Each discharge valve of a compressor head is clamped by a hollow screw whose end stands out of the head. This part locks that screw and seals the opening. 2,000 a year.

Measured up from the top of its gasket, on the screw's axis:
- Screw end: M36 x 1.5, 7.5 mm high, its last 1 mm chamfered.
- Gasket: copper, 43 x 36.3 x 0.5 mm.
- Tightening torque: about 110 Nm, with a common spanner or socket.
- Pressure inside: 8 bar working, 16 bar proof, air at 200 °C.
- Neighbour: an unloader with its axis 48 mm away. It is 43 mm wide up to 19 mm, then widens from 48.5 to 56 mm at 35 mm. The part must come off with the unloader in place.
- If the valve below is upside down, the screw end stands 9 mm higher. The part must then fail to close.

It is a closed nut with a gasket face, cast in iron round a core. Land and thread are then turned in one chucking, so the gasket is pressed evenly.

The shoulder is 45 mm wide and 17 mm high, which stays under the neighbour's wide flange. Above it a hexagon, 31.7 mm across flats, takes a 32 mm spanner and passes beside the flange. Unscrewed by 7.5 mm, the cap leaves the thread and goes out sideways.

The socket is 11 mm deep. That takes the 7.5 mm screw end, but not the 16.5 mm of an inverted valve: the cap then stops 5.5 mm high. The price is a short grip, about 5.6 mm of thread.

A bevel opens the thread to 39 mm and leaves a narrow land on the copper. About 18 kN of clamping faces 2.3 kN of lift at 16 bar. A 21 mm hollow keeps the hexagon's walls near 5 mm for even cooling in the mould.

The part in OpenSCAD (millimetres):

```openscad
// Discharge cap.

$fn = 96;

ROOT_R = 3;
EDGE_R = 1.5;
THREAD_D = 36;
LAND_BORE = 39;
LAND_BEVEL = 30;
RELIEF_D = 36.5;
RELIEF_W = 3;
CAP_SOCKET = 11;
CAP_D = 45;
SHOULDER_H = 17;
CAP_H = 31;
CAP_AF = 31.7;  // for a 32 mm spanner
HOLLOW_D = 21;
CAP_WALL = 5.5;

SHOULDER_TAPER = 2;
HEX_TAPER = 1.5;
HEX_CORNER_R = 2.5;
HEX_ROOT_R = 2;
HEX_EDGE_R = 1;
HEX_FOOT = SHOULDER_H - 1;  // the hexagon starts inside the shoulder
STEPS = 10;                 // facets along a fillet
eps = 0.01;

// Points of an arc about c, from angle a to angle b
function arc(c, r, a, b) =
    [for (i = [0 : STEPS]) let (t = a + (b - a) * i / STEPS) c + r * [cos(t), sin(t)]];

// Radius of the hexagon's rounded corners at height z
function corner_r(z) = HEX_CORNER_R - (z - HEX_FOOT) * tan(HEX_TAPER);

// A round body about Z from its half section (diameter, z).
module turned(outline) {
    rotate_extrude()
        polygon([for (p = outline) [p[0] / 2, p[1]]]);
}

// The thread for the hollow screw's end, above a foot at z = 0; the bevel leaves a narrow land for the gasket
module socket(depth) {
    bevel = (LAND_BORE - THREAD_D) / 2 * tan(LAND_BEVEL);
    relief = depth - RELIEF_W;
    turned([[0, -eps], [LAND_BORE, -eps], [LAND_BORE, 0], [THREAD_D, bevel],
            [THREAD_D, relief], [RELIEF_D, relief], [RELIEF_D, depth], [0, depth]]);
}

module shoulder() {
    z = SHOULDER_H - EDGE_R;
    x = CAP_D / 2 - z * tan(SHOULDER_TAPER) - EDGE_R / cos(SHOULDER_TAPER);
    rotate_extrude()
        polygon(concat([[0, 0], [CAP_D / 2, 0]],
                       arc([x, z], EDGE_R, SHOULDER_TAPER, 90),
                       [[0, SHOULDER_H]]));
}

// A convex hexagonal body; the outline (radius, z) is that of its round corners
module hex_body(outline) {
    corner = (CAP_AF / 2 - HEX_CORNER_R) / cos(30);
    hull()
        for (a = [0 : 60 : 300])
            rotate([0, 0, a])
                translate([corner, 0, 0])
                    rotate_extrude()
                        polygon(concat([[0, HEX_FOOT], [outline[0][0], HEX_FOOT]],
                                       outline,
                                       [[0, outline[len(outline) - 1][1]]]));
}

module hexagon() {
    root_z = SHOULDER_H + HEX_ROOT_R;
    root = arc([corner_r(root_z) + HEX_ROOT_R / cos(HEX_TAPER), root_z],
               HEX_ROOT_R, 270, 180 + HEX_TAPER);
    edge_z = CAP_H - HEX_EDGE_R;
    edge = arc([corner_r(edge_z) - HEX_EDGE_R / cos(HEX_TAPER), edge_z],
               HEX_EDGE_R, HEX_TAPER, 90);

    // root fillet, in layers
    for (i = [0 : STEPS - 1])
        hex_body([root[i], root[i + 1]]);
    // walls and top fillet
    hex_body(concat([root[STEPS]], edge));
}

module cap_casting() {
    shoulder();
    hexagon();
}

// The cored room that keeps the hexagon's walls even
module cap_hollow() {
    top = CAP_H - CAP_WALL;
    rotate_extrude()
        polygon(concat([[0, 0], [HOLLOW_D / 2, 0]],
                       arc([HOLLOW_D / 2 - ROOT_R, top - ROOT_R], ROOT_R, 0, 90),
                       [[0, top]]));
}

difference() {
    cap_casting();
    socket(CAP_SOCKET);
    cap_hollow();
}
```
